The shell of a robotic lawn mower floats on four flexible mounts, so that sensors can feel a knock. Design the mount.

- Datum: its seat, the flat top of a plunger with a spigot 6.4 mm across and 2.5 mm high. A fixed ring, 18.5 mm across, lies level with the seat.
- A 12 mm washer, 1 mm thick, and a 3.5 mm screw hold the mount to the spigot. Both are fitted from above.
- The shell's plate is 2.5 mm thick with a 17 mm hole. Its underside stands 23 mm above the seat, in a socket 26 mm wide.
- The shell is pushed on from above by hand, without tools.
- Loads: 5 N down, 50 N at a hard landing; 26 N pull when the mower hangs by its tail; up to 4 mm sideways in a collision.
- Sun, rain, frost.
- 240,000 a year.

The mount must bend sideways, hold a pull and last for years outdoors. EPDM does all three. It is pressed in a mould split along the axis, round a core pin.

The body is a tube, 17.4 mm outside, with a wall of about 2.4 mm so that it gives in a collision. Its sideways stiffness is to be tested. The bore is 12.4 mm at the bottom, so washer and driver pass through it.

The floor is 3 mm thick and the spigot 2.5 high, so the washer squeezes the rubber by 0.5 mm and then stops on the spigot. The foot is 19 mm across and also rests on the fixed ring.

At the top a 23 mm flange carries the shell. Above it a 17 mm neck fills the hole, and a barb 1.8 mm proud locks over the plate. Its tapered tip lets the shell slide on. The pull shears the barb at 0.2 MPa; 50 N loads the tube at 0.4. Shear is not what frees the barb, though: with the open bore behind it, it folds inward and slips through the hole first. Its hold is to be tested, well above 26 N, before anyone lifts a mower by its tail.

The part in build123d (millimetres):

```python
"""Rubber post. Its floor is clamped on the plunger under a large washer; its barbed neck snaps into the body."""

from build123d import *

POST_HIGH = 23
SOCKET_THICK = 2.5
NECK_D = 17
POST_BARB = 1.8
POST_SPIGOT = (6.4, 2.5)
LARGE_WASHER = (12, 4.3, 1)


def turned(profile, at=(0, 0)):
    """A profile of (radius, z) revolved about an upright axis."""
    return Solid.revolve(Face(Wire.make_polygon([(r, 0, z) for r, z in profile])), 360, Axis.Z).translate((*at, 0))


top, neck, hole, bore = POST_HIGH, NECK_D / 2, POST_SPIGOT[0] / 2, LARGE_WASHER[0] / 2 + 0.2
with BuildPart() as mount:
    add(turned([(hole, 0), (9.5, 0), (9.5, 3), (8.7, 6), (8.7, top - 6), (11.5, top - 2.5), (11.5, top), (neck, top), (neck, top + SOCKET_THICK),
                (neck + POST_BARB, top + SOCKET_THICK), (neck + POST_BARB, top + 3.3), (7.8, top + 6.5), (bore + 0.2, top + 6.5), (bore, 3), (hole, 3)]))

result = mount.part
```
